Thirteen wafer frames slide into a cassette from the front; this part closes the back and stops them. Measure back from the cassette's front and up from its feet.

- It fits between two side walls with seats 333.8 mm apart, open from 16 to 163 mm up and from 312 mm back. The seats' lower front corners have a 5.5 mm radius.
- M3 screws come through each wall 321 mm back, 24 and 156 mm up, and need threads here.
- The frames' rear edges must stop 334.5 mm back. Frames are 1.5 mm thick, rest from 29 to 149 mm up at 10 mm pitch, can rise 5.5 mm in their slots, and have corners of at least R3.
- Frames are guided 330 mm apart. Nothing may catch them inside that width.
- Tipped backward, all the frames press on it with 72 N.
- An operator looks through from behind.
- Deionised water, washing at 60 °C; 600 a year at low cost.

Bent 1.5 mm 5052-H32 sheet gives a flat stop and its own side flanges without a mould or heavy milling. It is anodised against the water.

The part is 333.5 mm wide, 0.3 mm under the seats, to absorb the scatter of two bends. The flanges' inner faces are then 330.5 mm apart, just outside the frames' guides. The four M3 threads are tapped in the flanges themselves. Clinch nuts would stand inside the guides' width: 1.5 mm tall, they would leave only 327.5 mm between them. One pair would lie about 2 mm below the lowest frame at rest and the other about 2 mm above the highest, but a frame can rise 5.5 mm in the top slot, and one pushed in more than 2.3 mm high would catch on the upper nuts. Three threads are enough here, as the frames load each screw with only 72 / 4 = 18 N, and crosswise.

The screws must end outside the guides' width too. Their heads bear on the walls 338.2 mm apart, so M3 × 6 screws would end 326.2 mm apart. The cassette's designer is asked for M3 × 4 instead, with the same low heads: they end 330.2 mm apart and still pass right through the flanges.

Lips 10 mm deep stiffen the long edges. With 72 N spread across 330 mm, the moment is 72 × 330 / 8 = 2,970 N·mm; the two lips alone, at 50 mm³, would see 59 MPa. Relief slots separate lips and flanges at the corners, and the inside bend radius equals the thickness.

The 44 × 120 mm window spans 30 to 150 mm up. It shows only 0.5 mm of the lowest frame's edge and 1 mm of the highest.

The model, in FreeCAD:

```python
"""Rear cover. It lies on its back, flanges up."""

import math

import FreeCAD as App
import Part
from FreeCAD import Vector

WIDTH = 342.4
SEAT_INSET = 4.3
REAR_Y = 336
REAR_H = 144
SHEET_T = 1.5
BEND_R = 1.5
REAR_PLAY = 0.3  # for the scatter of two bends; the flanges give this much to their screws
REAR_W = WIDTH - 2 * SEAT_INSET - REAR_PLAY
FLANGE_L, LIP_L, LIP_W, RELIEF_W, RELIEF_L = 22, 10, 304, 1.5, 4
WINDOW_W, WINDOW_H, WINDOW_R = 44, 120, 4
REAR_SCREW_Y, REAR_SCREW_PITCH, REAR_DRILL = 321, 132, 2.5  # tapped M3 in the flanges: nuts would catch a raised frame


def line(a, b):
    return Part.LineSegment(a, b).toShape()


def arc(a, b, c):
    return Part.Arc(a, b, c).toShape()


def channel(width, leg):
    """Section of the rear cover's sheet with both edges bent up."""
    outer_r = BEND_R + SHEET_T
    outer = width / 2
    inner = outer - SHEET_T
    flat = outer - outer_r
    k = math.sqrt(0.5)

    def bend(side, r):
        return Vector(side * (flat + r * k), 0, outer_r - r * k)

    return Part.Face(Part.Wire([
        line(Vector(-outer, 0, leg), Vector(-outer, 0, outer_r)),
        arc(Vector(-outer, 0, outer_r), bend(-1, outer_r), Vector(-flat, 0, 0)),
        line(Vector(-flat, 0, 0), Vector(flat, 0, 0)),
        arc(Vector(flat, 0, 0), bend(1, outer_r), Vector(outer, 0, outer_r)),
        line(Vector(outer, 0, outer_r), Vector(outer, 0, leg)),
        line(Vector(outer, 0, leg), Vector(inner, 0, leg)),
        line(Vector(inner, 0, leg), Vector(inner, 0, outer_r)),
        arc(Vector(inner, 0, outer_r), bend(1, BEND_R), Vector(flat, 0, SHEET_T)),
        line(Vector(flat, 0, SHEET_T), Vector(-flat, 0, SHEET_T)),
        arc(Vector(-flat, 0, SHEET_T), bend(-1, BEND_R), Vector(-inner, 0, outer_r)),
        line(Vector(-inner, 0, outer_r), Vector(-inner, 0, leg)),
        line(Vector(-inner, 0, leg), Vector(-outer, 0, leg)),
    ]))


section = channel(REAR_W, FLANGE_L)
section.translate(Vector(0, -REAR_H / 2, 0))
cover = section.extrude(Vector(0, REAR_H, 0))

# room for the lips, with bend reliefs
x0 = LIP_W / 2
x1 = x0 + RELIEF_W
xm = x0 + RELIEF_W / 2
y0 = REAR_H / 2 - RELIEF_L
ym = y0 + RELIEF_W / 2
y1 = REAR_H / 2 + RELIEF_L
relief = Part.Face(Part.Wire([
    line(Vector(x1, y1, 0), Vector(x1, ym, 0)),
    arc(Vector(x1, ym, 0), Vector(xm, y0, 0), Vector(x0, ym, 0)),
    line(Vector(x0, ym, 0), Vector(-x0, ym, 0)),
    arc(Vector(-x0, ym, 0), Vector(-xm, y0, 0), Vector(-x1, ym, 0)),
    line(Vector(-x1, ym, 0), Vector(-x1, y1, 0)),
    line(Vector(-x1, y1, 0), Vector(x1, y1, 0)),
])).extrude(Vector(0, 0, SHEET_T))
cover = cover.cut(relief)
cover = cover.cut(relief.rotated(Vector(0, 0, 0), Vector(0, 0, 1), 180))

# stiffening lips
section = channel(REAR_H, LIP_L)
section.rotate(Vector(0, 0, 0), Vector(0, 0, 1), 90)
section.translate(Vector(-LIP_W / 2, 0, 0))
lips = section.extrude(Vector(LIP_W, 0, 0))
cover = cover.fuse(lips).removeSplitter()

window = Part.makeBox(WINDOW_W, WINDOW_H, SHEET_T, Vector(-WINDOW_W / 2, -WINDOW_H / 2, 0))
window = window.makeFillet(WINDOW_R, [e for e in window.Edges if e.BoundBox.ZLength > SHEET_T / 2])
cover = cover.cut(window)

for y in (-REAR_SCREW_PITCH / 2, REAR_SCREW_PITCH / 2):
    hole = Part.makeCylinder(REAR_DRILL / 2, 2 * REAR_W, Vector(-REAR_W, y, REAR_Y - REAR_SCREW_Y), Vector(1, 0, 0))
    cover = cover.cut(hole)

result = cover.removeSplitter()
Part.show(result)
```
